Oil is filled into and drained from a vacuum pump through two short stubs. Each needs a stopper that holds vacuum and comes out by hand after months of heat.

Datum: the stub's end face.
- Stub: bore 16, with a recess 22.4 across and 1.9 deep for an O-ring 16 × 2.5. The flat face outside the recess ends at 25 across.
- A union nut holds the stopper down. It is 25.5 clear inside and has a 4 mm roof with a 16 hole; the roof presses on the stopper.
- Hot silicone oil inside, shop air outside.
- The seal tends to stick, so there must be something to pull on with the nut in place or off.
- Quantity: 120 a year.

The stopper has to press the O-ring flat, stay central and offer a grip. A turned pin with a collar does all three. I use stainless 304, which stays clean in oil and needs no coating on the sealing face.

The collar is 25 across and 3 thick. It fits inside the nut and seats metal to metal on the stub's rim, so the recess alone sets the squeeze: 1.9 for a 2.5 cord, or 24%.

Below the collar a 15.8 spigot reaches 8 mm into the 16 bore and centres the plug. Above, the same diameter rises 18 mm through the nut's hole and stands 11 mm proud of its roof. A 4 mm cross hole at height 12.5 takes a wire or a pin to pull a stuck plug. Both ends are chamfered 1 mm to find their holes.

The part in build123d (millimetres):

```python
"""Oil plug."""

from build123d import *

COLLAR = 3
STUB_BORE = 16
PLUG_EYE = 12.5
LOW = (Align.CENTER, Align.CENTER, Align.MIN)
CUT = Mode.SUBTRACT


def radial(angle, r, z, side=0):
    """A place whose z points outward and whose x points down."""
    return Rot(Z=angle) * Pos(r, side, z) * Rot(Y=90)


def rod(d, z0, z1, mode=Mode.ADD):
    with Locations((0, 0, z0)):
        Cylinder(d / 2, z1 - z0, align=LOW, mode=mode)


def rim(p, d, *heights):
    return [e for e in p.edges().filter_by(GeomType.CIRCLE) if abs(e.radius - d / 2) < 0.01 and any(abs(e.arc_center.Z - z) < 0.01 for z in heights)]


def plain_oil_plug():
    with BuildPart() as p:
        rod(STUB_BORE - 0.2, -8, 18)
        chamfer(rim(p, STUB_BORE - 0.2, -8, 18), 1)
        rod(25, 0, COLLAR)
    return p.part


with BuildPart() as p:
    add(plain_oil_plug())
    with Locations(radial(90, 0, PLUG_EYE)):
        rod(4, -10, 10, CUT)

result = p.part
```
